The black toy blaster in a robot's right hand is split lengthwise, and this half faces the leg. Places are below the cuff's end and in front of the forearm's centreline. The fist has an opening 5.8 mm deep from the seam, 11.6 high there and 10.9 at its bottom, centred 9.7 mm below, and a 3.4 mm post at that height, 1.5 mm behind the centreline. The outer half brings two 5.2 mm screw bosses, 1 mm past the seam, at 14.5 below and 20.3 in front, and at 38 below and 20.5 in front, for 2.6 by 8 mm tapping screws. A separate red muzzle has a groove 2 mm wide with a 4.8 mm neck, from 53.1 to 55.1 mm below, on the barrel's line 23 mm in front. The knee leaves 21 mm beside the seam. The arm yields to 0.5 N at the muzzle; make 100,000 a year.

Facing the leg, this half is the one to hide the screws. It gets two deep wells for their heads. At the foot of each, a rim takes the outer half's boss and lines up the seam.

With so little load, the shape follows the looks and the mould. It is black ABS with a 1.5 mm wall, and all outside detail draws away from the seam. At its thickest it stands about 11 to 12 mm from the seam, well clear of the knee.

The grip is a half box, 5.7 mm deep, 11 high at the seam and 10.7 at its side, which leaves 0.1 mm on each face at the bottom of the fist's opening, and more toward the seam. It runs 6.5 mm past the forearm's centreline, so that the fist's post can pass through a 3.7 mm hole in its side. The post then holds the blaster, and no glue is needed.

The barrel's end wall has half of a 5 mm hole. It drops into the muzzle's groove, and the muzzle is trapped when the halves close.

CAD program (CadQuery, mm):

```python
"""Inner blaster. The origin is at the elbow, on the seam: y runs rearward from the forearm's centreline and z up the forearm.
The cuff's end lies at z = -35."""

import math
import cadquery as cq

WALL = 1.5
SKIN = 1.3  # sets the width of the rims at the feet of the wells
DRAFT = 1.5
RIB_DRAFT = 0.5
EDGE = 1  # radius on the edges of the blaster's body
PAST = 12  # how far a half's solids reach beyond its parting before they are cut
PLAY = 0.2  # between mouldings
CLEAR = 2.9
BOSS_D = 5.2
WELL_D = 5.6
SPIGOT = 1  # a boss enters the other half's well by this much
SEAT = SPIGOT + WALL  # from the parting to the head of a shell screw
BORE_Y = -23
BLASTER_STOCK = [(7.5, -27, -20), (7.5, -15, -20), (7.5, -27, -26), (7.5, -15, -26), (5.5, -26, -44), (5.5, -14, -44)]
BLASTER_BODY = [(9.3, -25.5, -38), (9.3, -15, -37), (8.8, -26.5, -55), (8.8, -14, -55), (7, -28.5, -38.5), (7, -28.5, -56), (6.5, -11, -55.5), (6.5, -11, -39)]
BLASTER_RAIL = [(5, -31.5, -19.3), (5, -17, -18.3), (5, -33.3, -32), (2.8, -33, -37.5), (5, -22, -36)]
BLASTER_SHROUD = [(8.5, -25.5, -59), (8.5, -19, -59), (10.7, -24.5, -65), (10.7, -19.5, -65), (10.7, -24.5, -79),
                  (10.7, -19.5, -79), (7.5, -25.5, -86), (7.5, -19, -86), (6.5, -27.3, -62), (6.5, -27.3, -84), (6, -15, -62), (6, -15, -83)]
BARREL_END = -90
BLASTER_RINGS = (-67, -73, -79)
BLASTER_SCREWS = [(-20.3, -49.5), (-20.5, -73)]
GRIP_Z, GRIP_L, GRIP_X, GRIP_END = -44.7, 11, 5.7, 6.5
FIST_PEG, FIST_POST = (1.5, GRIP_Z), 3.4  # in the right fist it passes through the grip
MUZZLE_NECK = 4.8

# Local x is the radius from the bore's axis, local y runs along it
BORE = cq.Plane(origin=(0, BORE_Y, 0), xDir=(-0.8, 0.6, 0), normal=(0.6, 0.8, 0))


def post(at, d0, d1, diameter, draft=RIB_DRAFT):
    """A round post along x, of that diameter at d0, narrowing toward d1."""
    tip = diameter / 2 - (d1 - d0) * math.tan(math.radians(draft))
    return cq.Workplane(obj=cq.Solid.makeCone(diameter / 2, tip, d1 - d0, cq.Vector(d0, *at), cq.Vector(1, 0, 0)))


def facets(points, wall=0, edge=0):
    """A convex piece of armour through the points, less wall all over, its edges rounded by edge.
    Its sides fall with draft to beyond the parting."""
    points, pull, lean = [cq.Vector(*p) for p in points], cq.Vector(1, 0, 0), math.radians(DRAFT)
    planes = [(cq.Vector(-1, 0, 0), PAST + 2 * wall)]
    for a in points:
        for b in points:
            for c in [*points, a - pull]:
                n = (b - a).cross(c - a)
                if n.Length < 1e-6:
                    continue
                n = n.normalized()
                if n.x < -1e-6 or any((p - a).dot(n) > 1e-5 for p in points):
                    continue
                on = [p for p in points if abs((p - a).dot(n)) < 1e-5]
                if n.x < math.sin(lean):
                    n = cq.Vector(0, n.y, n.z).normalized() * math.cos(lean) + pull * math.sin(lean)
                if all((n - m).Length > 1e-5 for m, _ in planes):
                    planes.append((n, min(p.dot(n) for p in on)))
    inset = max(wall, edge)
    block = cq.Workplane().box(200, 200, 200)
    for n, d in planes:
        block = block.cut(cq.Workplane(cq.Plane(origin=n * (d - inset), normal=n)).rect(400, 400).extrude(300))
    if inset > wall:
        shells = block.solids().val().shell([], inset - wall, 1e-5).Shells()
        block = cq.Workplane(obj=cq.Solid.makeSolid(max(shells, key=lambda s: s.Area())))
    return block


def pad(x, y, z, width, height, draft, deep):
    """A low, bevelled detail on a face that looks along x; width and height are those of its top."""
    spread = 2 * deep * math.tan(math.radians(draft))
    return cq.Workplane("YZ", origin=(x - deep, y, z)).rect(width + spread, height + spread).extrude(deep, taper=draft)


def barrel(wall):
    """The barrel, less wall all over."""
    points = [cq.Vector(r, z) for r, z in [
        (-wall, -50), (6.3, -50.5), (6.1, BARREL_END + 3), (5.3, BARREL_END + 2.5), (5.2, BARREL_END + 0.2), (-wall, BARREL_END - 0.1)]]
    ways = [(b - a).normalized() for a, b in zip(points, points[1:] + points[:1])]
    inward = [cq.Vector(w.y, -w.x) for w in ways]
    profile = [p + (m + n) * (wall / (1 + m.dot(n))) for p, m, n in zip(points, inward[-1:] + inward[:-1], inward)]
    return cq.Workplane(BORE).polyline([(p.x, p.y) for p in profile]).close().revolve(360, (0, 0, 0), (0, 1, 0))


def blaster_body(wall):
    body = facets(BLASTER_STOCK, wall)
    for points, edge in ((BLASTER_BODY, EDGE), (BLASTER_RAIL, 0), (BLASTER_SHROUD, 1.8)):
        body = body.union(facets(points, wall, edge))
    # The grip is a box that runs into the fist
    inset = wall - 0.08
    grip = (
        cq.Workplane("YZ", origin=(-3, (GRIP_END - 16) / 2, GRIP_Z))
        .rect(GRIP_END + 16 - 2 * inset, GRIP_L - 2 * inset)
        .extrude(3 + GRIP_X - wall, taper=DRAFT)
    )
    return body.union(barrel(wall)).union(grip)


# What the core takes out: the room and all beyond the parting, less the wells' walls and the rims at their feet
room = blaster_body(WALL)
for at in BLASTER_SCREWS:
    room = room.cut(post(at, SEAT - WALL, 40, WELL_D + 2 * WALL, -RIB_DRAFT))
hollow = room.union(cq.Workplane("YZ").rect(400, 400).extrude(-60))
for at in BLASTER_SCREWS:
    hollow = hollow.cut(post(at, 0, SPIGOT + 0.5, WELL_D + 2 * SKIN - 0.4, -DRAFT))

shell = (
    blaster_body(0)
    # rail and sight
    .union(facets([(3.2, -31, -35), (3.2, -30.6, -50), (3.5, -26, -35), (3.5, -26, -50)]))
    .union(facets([(3.8, -31.6, -49.5), (3.8, -31.6, -52.5), (4.2, -26, -49), (4.2, -26, -53)]))
)
for z in BLASTER_RINGS:
    ring = (
        cq.Workplane(BORE)
        .polyline([(5, z + 1.8), (8.2, z + 1.6), (8.2, z - 1.6), (5, z - 1.8)])
        .close()
        .revolve(360, (0, 0, 0), (0, 1, 0))
        .edges("%CIRCLE")
        .edges(cq.selectors.RadiusNthSelector(-1))
        .fillet(1.5)
    )
    front = cq.Workplane("YZ", origin=(-3, (BORE_Y - 42) / 2, -75)).rect(BORE_Y + 38, 30).extrude(15, taper=DRAFT)
    shell = shell.union(ring.intersect(front))
for k in range(6):
    shell = shell.union(pad(11.3, -22, -66 - 2.4 * k, 3.4, 0.6, 25, 0.9))
shell = shell.union(pad(10, -20.25, -42.25, 7.5, 6.5, 20, 1.2))

shell = shell.cut(hollow)

# The notch for the muzzle, the hole for the fist's post, and the holes and wells for the screws
muzzle = cq.Plane(origin=(0, BORE_Y, BARREL_END - 2), xDir=(-1, 0, 0), normal=(0, 0, 1))
shell = shell.cut(cq.Workplane(muzzle).circle((MUZZLE_NECK + PLAY) / 2).extrude(5))
shell = shell.cut(cq.Workplane("YZ", origin=(3, *FIST_PEG)).circle((FIST_POST + 0.3) / 2).extrude(GRIP_X + 1 - 3))
for at in BLASTER_SCREWS:
    cup_hole = (
        cq.Workplane("XY", origin=(0, *at))
        .polyline([(-0.5, 0), (-0.5, BOSS_D / 2 + 0.9), (0.3, BOSS_D / 2 + 0.1), (SPIGOT, BOSS_D / 2 + 0.08),
                   (SPIGOT, CLEAR / 2), (SEAT + 0.5, CLEAR / 2), (SEAT + 0.5, 0)])
        .close()
        .revolve(360, (0, 0, 0), (1, 0, 0))
    )
    shell = shell.cut(cup_hole).cut(post(at, SEAT, 40, WELL_D, -RIB_DRAFT))

result = shell
```
